The bonnet clamps a regulator's 0.1 mm diaphragm and houses its spring. Heights are in mm above the diaphragm's rim.
- Clamp: seals metal on metal just outside diameter 44, at 15 kN.
- Body: lip bored 46.5, up to 4.4, with a 2.38 wide notch from 0.4 up; the bonnet must not turn.
- Ring nut: 48.95 bore; its 47 wide lip presses down at 23.4 and ends at 28.4.
- Plate: 31.9 wide, top at 5; stop it after 0.2 more. The diaphragm's wave rises 0.87.
- Spring 28 wide, from 5 to 44.5; on it a button 28.8 × 5 that slides 6.8 down.
- Bush: M16 × 1, 8 long, hexagon head seated at 63.5; pulls up with 830 N.
- Knob, at its lowest: 40.8 bore from 30.6, narrowing to 36.4 at 52.6.
- Gas from a cracked diaphragm must escape at every setting.
- Dry air; 4,000 a year.

No clean gas reaches the bonnet, so free-cutting 303 will do, turned from bar and passivated.

The seal is a bead only 0.25 wide, from 44 to 44.5, with 30° slopes on both sides. There 15 kN gives 430 MPa, enough to bed the foil on its land. Bead, pilot and bores are cut in one chucking. The pilot is 46.45 wide, and a 2 mm dowel pressed into it stands in the body's notch, so tightening cannot scrub the foil.

A 48.8 flange passes through the ring nut and takes its lip. The plate runs in a 32 bore that narrows to 29 at 5.2, which is its upper stop; the roof over the wave is at 1.3.

The 29 bore guides the button and clears the spring by 0.5. Outside, a 39 neck tapers to 27 under the knob. A 2 mm vent at 34 stays 2.7 below the button's lowest underside.

CAD program (FreeCAD, mm):

```python
"""Bonnet."""

from math import radians, tan
import FreeCAD as App
import Part
from FreeCAD import Vector

BREAK = 0.2
CHAMFER = 0.5
FIT = 0.05
POINT = 140  # carbide drill point
TAN30 = tan(radians(30))
RIM_Z = 39
RIM_D = 46.5
FOIL = 0.1
FREE_D = 44
CLAMP_D = 44.5
PLATE_D = 32
PLATE_H = 5
OVERTRAVEL = 0.2
FOIL_Z = RIM_Z + FOIL
SPRING_BORE = 29
RANGE_SPRING = dict(wire=4.8, outer=28, active_coils=3.5, free_length=39.6, fitted_length=39.5)  # 124 N/mm
SPRING_Z = FOIL_Z + PLATE_H
BUTTON_Z = SPRING_Z + RANGE_SPRING["fitted_length"]
BUTTON_H = 5
DIMPLE_D = 7
DIMPLE_DEPTH = 2
DIMPLE_ANGLE = 118
BACK_OFF = 3  # the knob rises to 140 overall and leaves even the longest range spring free, so that the valve shuts
TIP_FLAT_D = 2
TIP_L = 4
STOP_L = 2.5
SCREW_Z = BUTTON_Z + BUTTON_H - DIMPLE_DEPTH - (DIMPLE_D - TIP_FLAT_D) / 2 / tan(radians(DIMPLE_ANGLE / 2))
BUSH_M = 16
BUSH_L = 8
BUSH_Z = SCREW_Z + TIP_L + STOP_L + BACK_OFF
RING_Z = 30.8
RING_H = 36.7
RING_LIP = 5
FLANGE_D, FLANGE_START = 48.8, 5
DOWEL_D = 2
DOWEL_Y = 18.2
DOWEL_H = 3.3
DOWEL_PILOT = 1.8
DOWEL_DRILLED = 5.6
SHOULDER_D = 46.8
SHOULDER_H = RING_Z + RING_H - FOIL_Z
BONNET_D, BONNET_R = 39, 1.5
BONNET_NECK_H, BONNET_H, BONNET_TOP_D = 46.5, BUSH_Z + BUSH_L - FOIL_Z, 27
BONNET_BACKING, BONNET_BORE_H, ROOF_D, VENT_D, VENT_H = 1.3, 51.5, 24, 2, 34  # the vent lies at the back, below the spring button's lowest place


def turn(*outline):
    """Revolves an outline of (diameter, z) about Z."""
    points = [Vector(d / 2, 0, z) for d, z in outline]
    section = Part.Face(Part.makePolygon(points + points[:1]))
    return section.revolve(Vector(0, 0, 0), Vector(0, 0, 1), 360)


def rims(piece, *places):
    """The circular edges about Z at these (diameter, z)."""
    circles = [e for e in piece.Edges if isinstance(e.Curve, Part.Circle)]
    return [e for e in circles if any(abs(2 * e.Curve.Radius - d) < 1e-3 and (e.Curve.Center - Vector(0, 0, z)).Length < 1e-3 for d, z in places)]


def point(d, angle=POINT):
    """Length of a drill's point."""
    return d / 2 / tan(radians(angle / 2))


def bore(d, y, z):
    """A cylinder from the flange's diameter inwards along -Y, down to y."""
    return Part.makeCylinder(d / 2, FLANGE_D / 2 - y, Vector(0, FLANGE_D / 2, z), Vector(0, -1, 0))


def drill(d, y, z, angle=POINT):
    """A drilled hole along -Y, at full diameter down to y, with its point."""
    return bore(d, y, z).fuse(Part.makeCone(d / 2, 0, point(d, angle), Vector(0, y, z), Vector(0, -1, 0)))


nose, flange_h, stop, roof = RIM_D - FIT, SHOULDER_H - RING_LIP, PLATE_H + OVERTRAVEL, BONNET_H - BUSH_L
bonnet = turn(
    (FREE_D, 0), (CLAMP_D, 0), (nose, (nose - CLAMP_D) / 2 * TAN30), (nose, FLANGE_START), (FLANGE_D, FLANGE_START), (FLANGE_D, flange_h), (SHOULDER_D, flange_h),
    (SHOULDER_D, SHOULDER_H), (BONNET_D, SHOULDER_H), (BONNET_D, BONNET_NECK_H), (BONNET_TOP_D, BONNET_H), (BUSH_M, BONNET_H), (BUSH_M, roof), (ROOF_D, roof),
    (SPRING_BORE, BONNET_BORE_H), (SPRING_BORE, stop), (PLATE_D, stop), (PLATE_D, BONNET_BACKING), (FREE_D - 2 * BONNET_BACKING / TAN30, BONNET_BACKING))
bonnet = bonnet.makeFillet(BONNET_R, rims(bonnet, (BONNET_D, SHOULDER_H)))
bonnet = bonnet.makeChamfer(BREAK, rims(bonnet, (FLANGE_D, FLANGE_START), (SHOULDER_D, SHOULDER_H), (SPRING_BORE, stop), (BUSH_M, BONNET_H)))
bonnet = bonnet.makeChamfer(CHAMFER, rims(bonnet, (PLATE_D, BONNET_BACKING)))
bonnet = bonnet.cut(drill(VENT_D, BONNET_D / 4, VENT_H))
bonnet = bonnet.cut(drill(DOWEL_PILOT, nose / 2 - DOWEL_DRILLED, DOWEL_H, DIMPLE_ANGLE))
bonnet = bonnet.cut(bore(DOWEL_D, DOWEL_Y, DOWEL_H))

result = bonnet
Part.show(result)
```
